A mower's free-running front wheel is a hollow shell in two halves, joined for good at the middle plane. The inner half holds the bearings; this is the outer one. In mm, from wheel axis and middle plane:
- Wheel radius 38; this half's side at 15.5.
- The inner half has a lip 1.7 high that enters this one, with its outside at radius 36.5.
- The inner half's bearing hub, 24 in diameter, also enters this one, up to 5 from the middle plane.
- A 44 diameter cap closes the wheel's face. Its visible face stands at 17, and its rim sits at 9. Three hooks, evenly spaced and 9 wide, go 5.3 deeper. Their barbs reach radius 22.7 and catch 3 below the rim.
- The axle's lock nut, 10 across flats, is tightened through this half with a socket.
- Load 15 N, knocks of 125 N.
- Wet grass, mud, and turning on the spot without tearing the lawn.
- 8,000 a year.

Solid plastic this thick would sink and warp, so the wheel is a 3 mm shell, which thickens to about 4.2 mm at the shoulder between tread and side. Polypropylene suits it: wet grass hardly sticks, it takes knocks without cracking, and it welds well to a half of the same material when one is spun against the other. Ultrasound would be a poor choice: this soft, part crystalline plastic damps it over the 15.5 mm from the wheel's side to the joint.

The joint is a step 1.2 mm deep behind a 1.5 mm outer wall. It centres the halves on the lip and hides the melt inside. A step as deep as the lip is high, 1.7 mm, wouldn't weld soundly: the outer walls would meet just as the lip touches bottom, and nothing would be left to melt. At 1.2 mm, 0.5 mm of the lip melts away before the walls close at the middle plane. A two-plate mould parts at that plane.

The tread curves away toward the side, so the wheel doesn't cut the turf when it swivels. Fourteen shallow grooves, about 1 mm deep and fading toward the side, give it enough hold to roll rather than slide. They run out in the mould's direction, 12.3 mm from the middle plane. Stopped at 12 mm, they would still be 0.1 mm deep, which would leave a small undercut.

In the side is a recess for the cap, with a 3 mm floor at the height of the cap's rim. Three slots, each 28 degrees long, let the hooks through, and the barbs snap under the floor. A 16 mm hole in the middle takes the socket for the nut, and the cap then covers it.

The model, in CadQuery:

```python
"""Outer caster half."""

import math
import cadquery as cq

CASTER_R = 38
CASTER_W = 31
CASTER_GROOVES = 14
CAP_D = 44
CAP_DEPTH = 8
CAP_HOOKS = 3


def tan(degrees):
    return math.tan(math.radians(degrees))


def turned(profile, angle=360):
    """A profile of (radius, z) points revolved about z."""
    return cq.Workplane("XZ").polyline(profile).close().revolve(angle, (0, 0, 0), (0, 1, 0))


def cap_slots(top):
    """The recess for a hub cap whose face is at top, and the three slots for its hooks."""
    floor = top - CAP_DEPTH
    recess = turned([(0, floor), (CAP_D / 2 + 0.3, floor), (CAP_D / 2 + 0.5, top - 3.5), (CAP_D / 2 + 3.5, top), (0, top)])
    slot = turned([(CAP_D / 2 - 2.6, floor - 3), (CAP_D / 2 + 0.25, floor - 3), (CAP_D / 2 + 0.3, floor), (CAP_D / 2 - 2.6, floor)], 28)
    return [recess, *[slot.rotate((0, 0, 0), (0, 0, 1), 360 * k / CAP_HOOKS - 14) for k in range(CAP_HOOKS)]]


def caster_shell(inset):
    """Half a caster wheel as a solid, from its middle plane outward."""
    r, side = CASTER_R - inset, CASTER_W / 2 - inset
    return (
        cq.Workplane("XZ")
        .moveTo(r, 0)
        .threePointArc((r - 1.2, 0.5 * side), (r - 4.2, side - 1.5))
        .lineTo(r - 5, side - 1.3)
        .lineTo(r - 5.5, side - 0.3)
        .lineTo(r - 7, side)
        .lineTo(0, side)
        .lineTo(0, 0)
        .close()
        .revolve(360, (0, 0, 0), (0, 1, 0))
    )


def tread_grooves():
    sections = [
        cq.Wire.makePolygon([cq.Vector(r, -t, z), cq.Vector(CASTER_R + 1, -t, z), cq.Vector(CASTER_R + 1, t, z), cq.Vector(r, t, z)], close=True)
        for r, t, z in ((CASTER_R - 1, 0.7, 2.5), (CASTER_R - 3.32, 0.85, 13))  # on past the tread's surface, so that no undercut is left
    ]
    groove = cq.Workplane(obj=cq.Solid.makeLoft(sections, True))
    return [groove.rotate((0, 0, 0), (0, 0, 1), 360 * (k + 0.25) / CASTER_GROOVES) for k in range(CASTER_GROOVES)]


top = CASTER_W / 2 + 1.5
hub_r, hub_z = (CAP_D + 5.5) / 2, top - CAP_DEPTH - 3

half = caster_shell(0).cut(caster_shell(3))
half = half.union(turned([(0, hub_z), (hub_r, hub_z), (hub_r + 8 * tan(5), hub_z + 8), (0, hub_z + 8)]))
for tool in [*cap_slots(top), *tread_grooves()]:
    half = half.cut(tool)
half = half.cut(cq.Workplane("XY").circle(16 / 2).extrude(top))
half = half.cut(turned([(CASTER_R - 3.2, 0), (CASTER_R - 1.5, 0), (CASTER_R - 1.55, 1.2), (CASTER_R - 3.2, 1.2)]))  # welding step, 0.5 shallower than the lip, which melts by that much

result = half
```
